Fingers and neighbouring tools have to be kept off a moving compression spring on a press tool. Please design the guard for it.

The spring is 34 mm outside. Its upper end bears on a head that moves down with each hit. Just above that end the head has a step 32.06 mm in diameter and 3.5 mm high, under a rim 37 mm across. The guard hangs there and travels with the head.

The spring's lower end stands on a collar 35.5 mm across, 73 mm below the upper end at rest. As the punch is sharpened, the head is reset to rest up to 2.5 mm higher. The collar lies on a guide flange of the same width, and the two are 10 mm deep together. The head comes down by up to 13 mm, and the guard must not touch the collar. Neighbouring tools leave a space 42 mm in diameter.

There is oil mist, up to 600 hits a minute, and no load apart from knocks. The guard must not work loose and drop. 4,000 a year.

A thin tube with an inner lip at the top covers nearly all of the spring and passes over the collar at each hit, but the press's own guard must keep fingertips out of the gap that remains. It is turned from aluminium tube, which keeps the mass on the moving head low, and painted white.

- The bore is 37.5 mm, 1 mm clear of the collar all round and 1.75 mm clear of the spring. The outside is 40 mm, inside the 42 mm allowed, with a wall of 1.25 mm.
- The lip's 32 mm bore is a 0.06 mm press fit on the step. The lip is 3.2 mm thick, so it clears the spring's end by 0.3 mm when pushed up to the rim.
- If the press fit loosens, the lip still can't pass the 34 mm spring.
- A tube 59 mm long stays 4.5 mm above the collar after 13 mm of travel, but the lowest 17.5 mm of the spring is then open at rest. A finger fits in there and is crushed as the gap closes, so the tube has to pass over the collar.
- At 72.5 mm long, it leaves 4 mm open at rest and reaches 9 mm below the collar's top after 13 mm of travel, within the 10 mm of collar and flange. With a fully sharpened punch the gap at rest is 6.5 mm, which a fingertip can still enter, so the press's own guard must keep hands out while it runs.

The model, in CadQuery:

```python
"""Cover, lip up. Z = 0 is its open lower end; the spring's upper end lies at Z = 69."""

import cadquery as cq

COVER_D, COVER_BORE, COVER_L, COVER_EDGE = 40, 37.5, 72.5, 0.3  # passes over the 35.5 collar
LIP_BORE, LIP_T = 32, 3.2  # the cover's lip, caught between the head and the spring's end

cover = (
    cq.Workplane("XY")
    .circle(COVER_D / 2)
    .circle(LIP_BORE / 2)
    .extrude(COVER_L)
    .faces("<Z")
    .workplane()
    .hole(COVER_BORE, COVER_L - LIP_T)
    .faces("<Z or >Z")
    .edges()
    .chamfer(COVER_EDGE)
)

result = cover
```
